In hedge shears a flat steel tang must sit firmly in an oval aluminium tube. Two equal halves, one on each face of the tang, fill the space. Positions run along the handle from the joint's front face.

- Tang: 18 mm wide, 4 mm thick, 72 mm long, with a 5 mm hole at 56 mm.
- Tube: starts at 2 mm; bore 23 x 13.2 mm, outside 26 x 16.2 mm.
- 6 mm rivets pass through everything at 11 and 35 mm.
- A cover round the tube has a front opening for the rivet heads, 12.8 mm wide and 21 mm high; the halves should close it to within 0.5 mm a side.
- Bending at the joint: 59 N·m in the tang's plane, reversing in use, with no looseness.
- The halves must stay on the tang while the tube is pressed over.
- 240,000 halves a year.

The tang's edges press hard on the filler: 59 N·m over about 65 mm gives a peak of 84 N/mm, or 21 MPa on a 4 mm edge. I choose PA6 with 30% glass, injection moulded, as it is stiff enough to carry that and cheap to shape.

The bed is 17.9 mm wide for the 18 mm tang. A 5.08 mm stud sticks in the tang's 5 mm hole and holds each half during assembly. Outside, narrow ribs stand 0.05 mm proud of the tube's bore and the surface between them lies 0.15 mm clear, so only the ribs must crush. The last 7 mm tapers as a lead-in.

Pockets 2.4 mm deep in the hidden face leave about 2 mm of wall. Beside and between them it stays about 4.5 mm thick, so the wall is not even: the moulding needs a long holding time, and the ribs must be measured on the first parts, as sink there would eat into their 0.05 mm. A 2 mm cap at the front has the tube's outline and fills the cover's opening with about 0.4 mm of clearance a side.

The model, in CadQuery:

```python
"""Tang filler."""

from math import radians, tan
import cadquery as cq

DRAFT = 1
STRIP = 4
TANG_W = 18
TANG_L = 72
RIVET_HOLE = 6.2
RIVETS = (11, 35)
RIVET_HEAD = (11, 1.8)
STUD_D, STUD_AT, STUD_PRESS = 5, 56, 0.08  # a stud of each filler sticks in a hole of the tang
INNER = (26, 16.2)
TUBE_WALL = 1.5
LEAD_IN = 3.5
RIB_PRESS = 0.05
RIB_LOW = 0.15
CAP_T = 2
CHANNEL = (12, INNER[1] + 2 * RIVET_HEAD[1] + 0.4)  # the part of the cap that fills the cover's opening for the rivet heads
FILLER_POCKETS, POCKET_W, POCKET_DEPTH = ((16.5, 29.5), (40.5, 51.5), (60.5, 69.5)), 10, 2.4
FILLER_RIBS, FILLER_RIB_W = (-9.5, -6.5, 6.5, 9.5), 2  # crush ribs, tight in the tube as the bed is on the tang; the rivets draw the tube's flats down on them
INNER_BORE = tuple(size - 2 * TUBE_WALL for size in INNER)
ACROSS = cq.Plane(origin=(0, 0, 0), xDir=(1, 0, 0), normal=(0, 1, 0))


def grown(size, by):
    return size[0] + 2 * by, size[1] + 2 * by


bar_l = TANG_L - 2 * LEAD_IN
filler = cq.Workplane(ACROSS).slot2D(*grown(INNER_BORE, RIB_PRESS)).extrude(bar_l)
lead_in = (
    cq.Workplane(ACROSS)
    .workplane(offset=bar_l)
    .slot2D(*grown(INNER_BORE, RIB_PRESS))
    .extrude(2 * LEAD_IN, taper=6)
)
filler = filler.union(lead_in)

# between the ribs it is clear of the bore
ribbed = (
    cq.Workplane(ACROSS)
    .slot2D(*grown(INNER_BORE, -RIB_LOW))
    .extrude(TANG_L)
    .pushPoints([(x, 0) for x in FILLER_RIBS])
    .rect(FILLER_RIB_W, INNER[1])
    .extrude(TANG_L)
)
filler = filler.intersect(ribbed)

# the cap closes the cover's front end
cap = cq.Workplane(ACROSS).slot2D(*INNER).extrude(CAP_T)
channel = cq.Workplane(ACROSS).rect(*CHANNEL).extrude(CAP_T).edges("|Y").fillet(1)
filler = filler.union(cap).union(channel)

# the upper half, with a drafted front end
upper = (
    cq.Workplane("YZ")
    .polyline([
        (0, 0),
        (2 * TANG_L, 0),
        (2 * TANG_L, INNER[0]),
        (INNER[0] * tan(radians(DRAFT)), INNER[0]),
    ])
    .close()
    .extrude(INNER[0], both=True)
)
filler = filler.intersect(upper)

tang = cq.Workplane("XY").box(
    TANG_W - 2 * RIB_PRESS, 2 * TANG_L, STRIP, centered=(True, False, True)
)
filler = filler.cut(tang)

stud = (
    cq.Workplane("XY", origin=(0, STUD_AT, STRIP / 2))
    .circle((STUD_D + STUD_PRESS) / 2)
    .extrude(-(STRIP / 2 - 0.2))
    .faces("<Z")
    .edges()
    .chamfer(0.4)
)
filler = filler.union(stud)

for start, end in FILLER_POCKETS:
    pocket = (
        cq.Workplane("XY", origin=(0, (start + end) / 2, STRIP / 2))
        .rect(POCKET_W, end - start)
        .extrude(POCKET_DEPTH)
        .edges("|Z")
        .fillet(1.5)
    )
    filler = filler.cut(pocket)

rivets = (
    cq.Workplane("XY")
    .pushPoints([(0, y) for y in RIVETS])
    .circle(RIVET_HOLE / 2)
    .extrude(INNER[0] / 2, both=True)
)
filler = filler.cut(rivets)

result = filler
```
